- Floor of an outdoor electrical wall box: takes conduits, lets water out.
- Datum: x from the middle, forward from the back's outer face, heights from 3 mm under the box.
- Box: 362 mm inside, back 1.5 mm thick, walls' front edges 112 forward. The floor is welded to all three.
- Conduit openings, closed until used: three 22.2, two 28.2, one each 34.9, 44.0, 62.7, 75.4 mm.
- Inner cover: its foot's back face is 100.5 forward; one 10-32 screw at x = -29, height 12.5.
- Latch hook: sweeps past the right edge at x = 178.3 to 180.3, from 53 to 109 forward.
- Door sill, 1.5 thick: latched, its top is at height 1. Its back edge is 88 forward, notched to 93 at x = -114, -80, 73 and 140 for conduit fittings. Its 7 mm hole at x = 124, 103 forward, must be caught when latched and free when the door drops 20 mm.
- 10,000 a year.

The floor needs weld faces on three sides but a free path for the hook on the right. It is 1.5 mm galvanised steel, pierced and blanked in a die and flanged on a brake.

The weld flanges are 16 mm high. The right one ends 42 mm forward of the back; ahead of it the floor stops 4 mm short of the wall. That leaves the hook 1.3 mm and doubles as a drain. Two 5 mm weep holes help.

Each knockout is sheared through except for a 3 mm tie and stands 1 mm up, so a blow frees it.

A 15 mm tab, folded up from a notch in the front edge, meets the cover's foot at 100.5 mm. Its 7 mm hole pilots a weld nut.

For the door, a 3 mm wide tab is lanced downward. It ends at height 0, so it stands 1 mm deep in the latched sill's hole and leaves it as the door drops.

The model, in build123d:

```python
"""Bottom wall; forward is -Y, and heights are z."""

from build123d import *

NO10 = (4.83, 0.794)
QUARTER = (6.35, 1.27)
WELD_NUTS = {  # name: as sold, thread, diameter, height, hole in the sheet, thread's depth in the body
    "Sheet nut": ("round piloted projection weld nut 10-32", NO10, 11, 4, 7, 4),
    "Back nut": ("round piloted projection weld nut 1/4-20", QUARTER, 12.7, 5.2, 8.5, 5.2),
    "Hub nut": ("watertight blind ring-projection weld nut 10-32", NO10, 11, 8, 7, 6.5),
}
SHEET_NUT_HOLE, BACK_NUT_HOLE, HUB_NUT_HOLE = (nut[4] for nut in WELD_NUTS.values())
T, R = 1.5, 1.5  # sheet nearest to 16 gauge, inside bend radius
WIDTH = 365
DEPTH = 112
BOTTOM = 3
SIDE = WIDTH / 2
INSIDE = SIDE - T
CORNER = T + R + 1  # flanges end this far from a corner
WELD_FLANGE = 16
KNOCKOUT_H, KNOCKOUT_TIE, CUT = 1, 3, 0.1  # a slug is sheared through but for its tie; the powder coat closes the cut
FLOOR_KNOCKOUTS = [((-114, -48), 75.4), ((135, -48), 62.7), ((-40, -59), 44), ((11, -64), 34.9), ((52, -52), 28.2), ((-5, -24), 28.2),
                   ((30, -24), 22.2), ((75, -24), 22.2), ((73, -77), 22.2)]  # their fittings stand behind the door's sill or in its notches
TAB_X, TAB_W, TAB_TOP, TAB_SCREW_Z = -29, 15, 20, 12.5
WEEP_HOLES, WEEP_D = [(-168, -100), (168, -14)], 5
PIP_AT, PIP_W, PIP_L = (124, -103), 3, BOTTOM + T / 2  # a tab lanced down from the floor stands in the latched door's sill
PIP_LANCE = (PIP_AT[0] + PIP_L / 2, PIP_AT[1])
FLOOR_FLANGES = ((-1, -109), (1, -42))  # side, front end; the gap before the right one passes the latch and drains the box
FRONT_T = T
FOOT_APRON = -102
UP = (Align.CENTER, Align.CENTER, Align.MIN)


def strip(plane, points, start, end, t=T, r=R):
    """Bent sheet along a middle line in the plane, from start to end along its normal."""
    with BuildSketch(plane.offset(start)) as section:
        with BuildLine():
            FilletPolyline(*points, radius=r + t / 2)
        trace(line_width=t)
    extrude(section.sketch, amount=end - start, dir=plane.z_dir)


def half_shear(at, way, d, h, t=T):
    with Locations(Plane(at, z_dir=way)):
        Cylinder(d / 2, h, align=UP)
        with Locations((0, 0, -t)):
            Cylinder(d / 2, h, align=UP, mode=Mode.SUBTRACT)


def lance(place, width, length):
    """A tab cut on three sides and turned square, the way of place's z; place lies in the middle of the sheet and the opening, its y away from the root."""
    with Locations(place):
        Box(width, length, T, mode=Mode.SUBTRACT)
        with Locations((0, -length / 2, -T / 2)):
            Box(width, T, length + T / 2, align=UP)


def knockout(at, way, d):
    half_shear(at, way, d, KNOCKOUT_H)
    with BuildSketch(Plane(at, z_dir=way)) as cut:
        Circle((d + CUT) / 2)
        Circle((d - CUT) / 2, mode=Mode.SUBTRACT)
        Rectangle(KNOCKOUT_TIE, d, align=(Align.CENTER, Align.MIN), mode=Mode.SUBTRACT)
    extrude(cut.sketch, amount=T, both=True, mode=Mode.SUBTRACT)


def bore(at, way, d, length=4 * T):
    with Locations(Plane(at, z_dir=way)):
        Cylinder(d / 2, length, mode=Mode.SUBTRACT)


def slab(xs, ys, zs, mode=Mode.ADD):
    with Locations(tuple(sum(span) / 2 for span in (xs, ys, zs))):
        Box(*(abs(b - a) for a, b in (xs, ys, zs)), mode=mode)


TAB_Y = FOOT_APRON + FRONT_T  # the tab's front face
TAB_ROOT, TAB_NOTCH = TAB_Y + 2 * T + R, (TAB_X - TAB_W / 2 - 2, TAB_X + TAB_W / 2 + 2)
FLOOR_SIDE, FLOOR_BACK = INSIDE - CORNER, -T - CORNER

z, rim = BOTTOM + T / 2, BOTTOM + WELD_FLANGE
with BuildPart() as wall:
    strip(Plane.YZ, [(-DEPTH, z), (-1.5 * T, z), (-1.5 * T, rim)], -FLOOR_SIDE, FLOOR_SIDE)
    for s, front in FLOOR_FLANGES:
        x = s * (INSIDE - T / 2)
        strip(Plane.XZ, [(s * (FLOOR_SIDE - 5), z), (x, z), (x, rim)], -FLOOR_BACK, -front)
    slab(TAB_NOTCH, (-DEPTH, TAB_ROOT), (0, rim), Mode.SUBTRACT)
    strip(Plane.YZ, [(TAB_ROOT + 5, z), (TAB_Y + T / 2, z), (TAB_Y + T / 2, TAB_TOP)], TAB_X - TAB_W / 2, TAB_X + TAB_W / 2)
    bore((TAB_X, TAB_Y, TAB_SCREW_Z), (0, 1, 0), SHEET_NUT_HOLE)
    with Locations(WEEP_HOLES):
        Hole(WEEP_D / 2)
    lance(Plane((*PIP_LANCE, z), x_dir=(0, 1, 0), z_dir=(0, 0, -1)), PIP_W, PIP_L)
    for at, d in FLOOR_KNOCKOUTS:
        knockout((*at, BOTTOM + T), (0, 0, 1), d)

result = wall.part
```
